Every cord of a robot's base plugs in at this panel. It must hold five M12 sockets, each with an M16 × 1.5 body, a 20 mm flange and a nut 19 mm across flats, and one push button with an M10 × 0.75 thread and a 12.5 mm flange. From the panel's centre, the housing has a window 104 × 40 mm, with a 3.1 mm wide foam seal round it, and M3 threads at (±56.5, ±21.5) mm. The pocket in front is 123 × 53 mm with 6 mm corners. Users screw plugs in and out at every new bench, in splashes and dust. We build 400 bases a year.

Five sockets don't fit in one row. Their nuts are 21.9 mm across corners, so a row takes about 110 mm and the window has 104. I stagger them: 20 mm apart along the panel, alternately 8 mm above and below its middle. Neighbours are then 25.6 mm apart, which leaves 3.7 mm between nuts. The stagger also frees a lower corner for the button, at (-43, -11).

The panel is 5052-H32 sheet, 3 mm thick, laser-cut to 122 × 52 mm with 6 mm corners, so it drops into its pocket with 0.5 mm to spare all round. That thickness gives the button's fine thread four turns, so it needs no nut. Socket holes are 16.2 mm and screw holes 3.4 mm. Dark paint covers the finished blank, except for the button's thread, which is plugged meanwhile: a coat of paint would jam so fine a pitch.

CAD program (CadQuery, mm):

```python
"""Connector panel."""

import cadquery as cq

SHEET = 3.04
PANEL = (122, 52)
PANEL_CORNER = 6
PANEL_SCREWS = [(y, z) for y in (-56.5, 56.5) for z in (-21.5, 21.5)]
PANEL_SCREW_CLEAR = 3.4
SOCKETS = dict(power=(-40, 8), io=(-20, -8), lan1=(0, 8), safety=(20, -8), lan2=(40, 8))
SOCKET_HOLE = 16.2
BUTTON_THREAD, RELEASE_BUTTON = 10, (-43, -11)

panel = (
    cq.Workplane("XY")
    .rect(*PANEL)
    .extrude(SHEET)
    .edges("|Z")
    .fillet(PANEL_CORNER)
)

holes = (
    cq.Workplane("XY")
    .pushPoints(list(SOCKETS.values()))
    .circle(SOCKET_HOLE / 2)
    .extrude(SHEET)
    .pushPoints(PANEL_SCREWS)
    .circle(PANEL_SCREW_CLEAR / 2)
    .extrude(SHEET)
    .pushPoints([RELEASE_BUTTON])
    .circle(BUTTON_THREAD / 2)
    .extrude(SHEET)
)

result = panel.cut(holes)
```
